This gear is a hobby servo's output shaft. Heights in mm from the lower bearing's underside.

- Lower bearing, 10 outside, heights 0 to 3: its outer ring turns with the gear. Upper bearing, bore 6, from 10.4 to 13.4.
- Driver: 10 teeth, module 0.55, 25°, shifted out 0.25 module and its teeth a further 0.05 module thicker, 11 away toward -X, heights 1.9 to 6.8. Above it a wheel of 7.35 radius up to 10.1. The reduction is 3:1.
- Side walls 8.84 from the axis.
- Horn: 25-tooth spline, 5.9 across, heights 14.6 to 17.7, held by a 2.6 x 8 screw seated at 18.5.
- Stops hang down to 7.9, from radius 5.3 outward, their faces 1.65 beyond the lines at ±100° from +X.
- Sensor coupler, 2 high, from 3.2: a 9 x 3.4 frame with keys 9 across that spring against a 2.6 groove.

Torque at stall is 0.49 N m and the rod pulls with 49 N. 100,000 a year.

One moulding joins teeth, shaft and bearing seats, so they share an axis. The teeth see about 59 / (4.4 x 0.55 x 0.35) = 70 MPa, too much for unfilled acetal. Glass-filled PBT carries it and takes up little water, so seats and spline keep their size.

The wheel has 30 teeth, 17.3 mm across, and nearly fills the width. Its hub is 6.8 mm across, which lets the neighbouring wheel pass by 0.2 mm.

The lower bearing is pressed into a cup on eight crush ribs. The upper seat is 5.96 mm with four ribs, 0.02 mm tight, so the bearing slides off by hand. The shoulder leaves 0.2 mm of end float.

Around the 2.2 mm screw pilot the spline's root sees about 16 MPa in torsion. The coupler's pocket has a flared keyway. A lug 3.3 mm wide meets the stops. The gate lies opposite it, so the weld line falls in teeth that never mesh.

The model, in CadQuery:

```python
"""Output gear, drawn in mid-travel with its lug along +x. Origin on the axis, in the underside of the teeth, 1.9 above the lower bearing's underside.
Constants in _Z are heights above the servo's base, where the lower bearing's underside lies at 26.8."""

from math import acos, cos, pi, radians, sin, tan
import cadquery as cq

DRAFT = 0.6
ROOT_R = 0.3
END_PLAY = 0.1
END_FLOAT = 0.2
LEAD_IN, RELIEF = 0.3, 0.15
HORN_Z = 46.5
WELL_DEPTH = 1.2
MESH_4 = (0.55, 10, 30, 25, 0.25, 0.05)
BACKLASH = 0.03  # between this gear and its driver, half taken from each
THRUST_Z = 25
WHEEL_GAP = 0.35
GEAR_1_Z, GEAR_1_FACE = THRUST_Z + END_PLAY, 0.9
GEAR_2_Z = GEAR_1_Z + GEAR_1_FACE + WHEEL_GAP
GEAR_2_FACE = 2
GEAR_3_Z = GEAR_2_Z + GEAR_2_FACE + WHEEL_GAP
BEARING_BORE, BEARING_D, BEARING_W, RACE_T = 6, 10, 3, 0.55
LOWER_BEARING_Z, UPPER_BEARING_Z = 26.8, 37.2
CRUSH_R, CRUSH_NOSE = 0.3, 0.5
OUTER_RIBS, OUTER_PLAY, OUTER_GRIP = 8, 0.08, 0.1  # on the diameter: between the ribs, and over them
INNER_RIBS, INNER_PLAY, INNER_GRIP = 4, 0.04, 0.02
OUTPUT_Z, OUTPUT_FACE, OUTPUT_CUP_D, OUTPUT_HUB_D = GEAR_3_Z, 4.4, 13.4, 6.8
SPLINE_TEETH = 25
SPLINE_D = 5.9
SPLINE_ROOT_D = 5.4
SPLINE_FOOT_Z, SPLINE_TOP_Z, SPLINE_LEAD_IN = 40.5, 44.5, 0.5
LUG_W, LUG_R, LUG_Z = 3.3, 7.2, 36.7
COUPLER_L, COUPLER_W, COUPLER_H, COUPLER_R = 9, 3.4, 2, 0.6
JAW_GRIP = 0.14
KEY_SPAN = 9
PRONG_ROOT_R = 0.5
SIDE_FLOAT = 0.2
KEYWAY_W = 2.6
COUPLER_Z = LOWER_BEARING_Z + BEARING_W + END_FLOAT
HORN_SCREW = (2.6, 8, 4.9, 2.1)
PILOT, TIP_GAP = 0.85, 0.6  # the pilot in glass-filled plastic, as a share of the thread
ON_BASE = (True, True, False)


def polar(r, angle):
    return r * cos(angle), r * sin(angle)


def lean(height):
    """What the draft takes from one side over a height."""
    return height * tan(radians(DRAFT))


def turned(points):
    """Revolves a half section of (radius, z) about the axis."""
    return cq.Workplane("XZ").polyline(points).close().revolve(360, (0, 0, 0), (0, 1, 0))


def socket(d, mouth_z, floor_z, lead=LEAD_IN):
    """A round hole with a lead-in at its mouth, as a tool to cut with."""
    way = 1 if floor_z > mouth_z else -1
    return turned([(0, mouth_z), (d / 2 + lead, mouth_z), (d / 2, mouth_z + way * lead), (d / 2, floor_z), (0, floor_z)])


def rib(foot_z, nose_z):
    """A round upright rib, tapered toward the side from which its mate comes."""
    taper_z = nose_z + (CRUSH_NOSE if foot_z > nose_z else -CRUSH_NOSE)
    return turned([(0, foot_z), (CRUSH_R, foot_z), (CRUSH_R, taper_z), (CRUSH_R / 3, nose_z), (0, nose_z)])


def crush_ribs(count, pitch_r, foot_z, nose_z):
    """A ring of ribs along a bearing seat."""
    one = rib(foot_z, nose_z).val()
    return cq.Workplane("XY").polarArray(pitch_r, 180 / count, 360, count).eachpoint(lambda loc: one.moved(loc))


def gear_outline(module, teeth, pressure_angle, shift, thicker):
    """Involute teeth with rounded roots; one tooth points along +x."""
    pressure = radians(pressure_angle)
    pitch_r = module * teeth / 2
    base_r, tip_r, root_r = pitch_r * cos(pressure), pitch_r + module * (1 + shift), pitch_r - module * (1.25 - shift)
    foot_r = max(base_r, root_r + 0.35 * module)
    thickness = pi / 2 + 2 * shift * tan(pressure) + thicker - BACKLASH / module / 2
    radii = [foot_r + (tip_r - foot_r) * (k / 4) ** 1.5 for k in range(5)]
    flank = [(r, thickness / teeth + tan(pressure) - pressure - tan(acos(base_r / r)) + acos(base_r / r)) for r in radii]
    step = 2 * pi / teeth
    outline = cq.Workplane("XY")
    for k in range(teeth):
        middle = k * step
        rising, falling = [polar(r, middle - half) for r, half in flank], [polar(r, middle + half) for r, half in flank]
        outline = (
            outline.spline(rising)
            .threePointArc(polar(tip_r, middle), falling[-1])
            .spline(falling[::-1])
            .threePointArc(polar(root_r, middle + step / 2), polar(foot_r, middle + step - flank[0][1]))
        )
    return outline.close()


def wheel_outline(mesh):
    module, _, teeth, angle, shift, thicker = mesh
    return gear_outline(module, teeth, angle, -shift, -thicker)


def spline_outline(z):
    """Serrations with a narrow land at tip and root."""
    step = 2 * pi / SPLINE_TEETH
    tooth = ((SPLINE_ROOT_D, -0.4), (SPLINE_D, -0.1), (SPLINE_D, 0.1), (SPLINE_ROOT_D, 0.4))
    points = [polar(d / 2, (k + share) * step) for k in range(SPLINE_TEETH) for d, share in tooth]
    return cq.Workplane("XY", origin=(0, 0, z)).polyline(points).close()


shoulder_z, foot_z, top = UPPER_BEARING_Z - END_FLOAT - OUTPUT_Z, SPLINE_FOOT_Z - OUTPUT_Z, SPLINE_TOP_Z - OUTPUT_Z
seat_r, mouth_z = (BEARING_BORE - INNER_PLAY) / 2, LOWER_BEARING_Z - OUTPUT_Z
cup_z, roof_z = mouth_z + BEARING_W, COUPLER_Z + COUPLER_H + END_PLAY - OUTPUT_Z

gear = wheel_outline(MESH_4).extrude(OUTPUT_FACE)

# Cup, shoulder (the end float lies over it), bearing seat and spline with its lead-in
hub = turned([(0, mouth_z), (OUTPUT_CUP_D / 2, mouth_z), (OUTPUT_CUP_D / 2, OUTPUT_FACE), (OUTPUT_HUB_D / 2 + lean(shoulder_z - OUTPUT_FACE), OUTPUT_FACE),
              (OUTPUT_HUB_D / 2, shoulder_z), (seat_r, shoulder_z), (seat_r, foot_z), (0, foot_z)])
hub = hub.edges(cq.selectors.RadiusNthSelector(-2)).fillet(ROOT_R)  # the hub's root, next in size to the cup
gear = (
    gear.union(hub)
    .union(crush_ribs(INNER_RIBS, (BEARING_BORE + INNER_GRIP) / 2 - CRUSH_R, shoulder_z, foot_z))
    .union(spline_outline(foot_z).extrude(top - foot_z))
    .cut(turned([(SPLINE_ROOT_D / 2 - RELIEF, top), (SPLINE_D / 2 + RELIEF, top - SPLINE_LEAD_IN), (SPLINE_D / 2 + RELIEF, top)]))
    .cut(socket(PILOT * HORN_SCREW[0], top, HORN_Z - WELL_DEPTH - HORN_SCREW[1] - TIP_GAP - OUTPUT_Z))
)

# Stop lug
lug = cq.Workplane("XY", origin=(SPLINE_ROOT_D / 2, 0, OUTPUT_FACE)).box(
    LUG_R - SPLINE_ROOT_D / 2, LUG_W, LUG_Z - OUTPUT_Z - OUTPUT_FACE, centered=(False, True, False)
)
gear = gear.union(lug)

# Underside: seat of the lower bearing, relief over its standing ring, room and flared keyway for the coupler
gear = gear.cut(socket(BEARING_D + OUTER_PLAY, mouth_z, cup_z))
gear = gear.union(crush_ribs(OUTER_RIBS, (BEARING_D - OUTER_GRIP) / 2 + CRUSH_R, cup_z, mouth_z + LEAD_IN))

cup_floor = cq.Workplane("XY", origin=(0, 0, cup_z))
relief = cup_floor.circle(BEARING_D / 2 - RACE_T).extrude(END_FLOAT)
room = (
    cq.Workplane("XY", origin=(0, 0, cup_z))
    .box(COUPLER_L + 2 * SIDE_FLOAT, COUPLER_W + JAW_GRIP + 2 * SIDE_FLOAT, roof_z - cup_z, centered=ON_BASE)
    .edges("|Z")
    .fillet(COUPLER_R)
)
keyway = (
    cq.Workplane("XY", origin=(0, 0, cup_z))
    .box(KEYWAY_W, KEY_SPAN + JAW_GRIP + 2 * SIDE_FLOAT, roof_z - cup_z, centered=ON_BASE)
    .edges("|Z")
    .fillet(RELIEF)
)
pocket = (
    room.union(keyway)
    .edges("|Z")
    .edges(cq.selectors.BoxSelector((-COUPLER_W, -COUPLER_W, cup_z), (COUPLER_W, COUPLER_W, roof_z)))
    .fillet(PRONG_ROOT_R)
)
half = [(KEYWAY_W / 2 + RELIEF, cup_z), (KEYWAY_W / 2 + RELIEF, COUPLER_Z - OUTPUT_Z), (KEYWAY_W / 2 - RELIEF, COUPLER_Z - OUTPUT_Z + 2 * LEAD_IN)]
flare = cq.Workplane("XZ").polyline(half + [(-x, z) for x, z in reversed(half)]).close().extrude(KEY_SPAN / 2, both=True)

result = gear.cut(relief).cut(pocket).cut(flare)
```
